- Trails behind a robot vacuum's brush roller and leads the dirt it throws up into the air stream, rather than out behind.
- Datum: on the floor under the roller's axis; y back, z up.
- Roller: soft fins, 35.4 mm across, axis at z = 17.7, 170 mm long, turning at 1,200 rpm. They must not rub on this part.
- Seat: a 45° bevel on an ABS cover, 168.8 mm long, from y = 12.9, z = 3.6 up to y = 14.5, z = 5.2. This part lies on its upper side and points forward and down.
- The lower edge should just reach a hard floor, and bend over carpet and grit.
- Seat and roller float together, so their distance is constant.
- Grit, hair, damp floors.
- 200,000 a year.

A flat strip does all of this, so it is cut from rubber sheet on a steel-rule die and glued to the bevel.

The floor sets the width. From the top of the seat, at z = 5.2, a 45° slope meets the floor after 5.2 / sin 45° = 7.35 mm. At 7.2 mm the edge hangs 0.1 mm above a hard floor, so it doesn't drag all the time.

The roller sets the thickness. The seat's plane passes about 19.1 mm from the roller's axis, and the fins reach 17.7 mm. A sheet of 0.8 mm leaves 0.6 mm of air; 1.4 mm would touch. Thin sheet also bends easily, since some 4.9 mm of the width hangs free below the glue.

The strip is 168.4 mm long, 0.2 mm short of the seat at each end, with its corners rounded to 0.5 mm.

CAD program (CadQuery, mm):

```python
"""Squeegee. It slopes from its seat to the floor, and leads up what the roller throws.

It is drawn flat, not in the brief's datum: z = 0 is the glued face, y = 0 the edge at the top of the seat, and the free edge lies toward -y.
"""

import cadquery as cq

ROLLER_X = (-90, 80)
SQUEEGEE = (7.2, 0.8)  # width and thickness

ROLLER_HALF = (ROLLER_X[1] - ROLLER_X[0]) / 2

result = (
    cq.Workplane("XY")
    .box(2 * (ROLLER_HALF - 0.8), *SQUEEGEE, centered=(True, True, False))
    .edges("|Z")
    .fillet(0.5)
    .translate((0, -SQUEEGEE[0] / 2, 0))
)
```
